A hollow square column, 380 mm wide, carries a robot arm, and this part is one half of it; two identical halves meet on the column's middle plane, so 400 are needed a year. It stands on a flange plate with a 340 mm square opening and ends 893 mm higher under a 380 mm square top plate with 8 mm corner radii. The arm bends the column with up to 1,100 N m, and an 8 mm air line enters through a snap-in grommet for a 14 mm hole, in the middle of one face, 80 mm above the flange.

I bend each half as a channel from 4 mm S235: a 380 mm back and two 190 mm legs. Two bends leave the channel open, so the press tool comes out freely; a closed box from one sheet would trap it. The halves are welded along two straight seams.

Strength hardly matters. The closed box has a second moment of about 1.42 × 10⁸ mm⁴, so 1,100 N m gives 1.1 × 10⁶ × 190 / 1.42 × 10⁸ = 1.5 MPa. Over 893 mm the top tilts by about 0.03 mm per metre, which the arm's tip won't notice.

The inside bend radius is 4 mm, equal to the sheet, and gives the 8 mm outside that the top plate follows. The Ø14 hole is cut with the blank. Both halves have it, so one drawing serves and the air can come from either side.

CAD program (CadQuery, mm):

```python
"""Column shell."""

import cadquery as cq

COLUMN_WIDTH = 380
COLUMN_WALL = 4
COLUMN_BEND = 4
COLUMN_LENGTH = 893
AIR_HOLE, AIR_HOLE_Z = 14, 80


def make_column_shell():
    """Half of the column: a channel with its back toward -y."""
    inner_width = COLUMN_WIDTH - 2 * COLUMN_WALL
    inside = (
        cq.Workplane("XY")
        .rect(inner_width, inner_width)
        .extrude(COLUMN_LENGTH)
        .edges("|Z")
        .fillet(COLUMN_BEND)
    )
    other_half = cq.Workplane("XY").box(
        COLUMN_WIDTH, COLUMN_WIDTH, COLUMN_LENGTH, centered=(True, False, False)
    )
    return (
        cq.Workplane("XY")
        .rect(COLUMN_WIDTH, COLUMN_WIDTH)
        .extrude(COLUMN_LENGTH)
        .edges("|Z")
        .fillet(COLUMN_BEND + COLUMN_WALL)
        .cut(inside)
        .cut(other_half)
        .copyWorkplane(cq.Workplane("XZ", origin=(0, -COLUMN_WIDTH / 2, AIR_HOLE_Z)))
        .circle(AIR_HOLE / 2)
        .cutBlind(-COLUMN_WALL)
    )


result = make_column_shell()
```
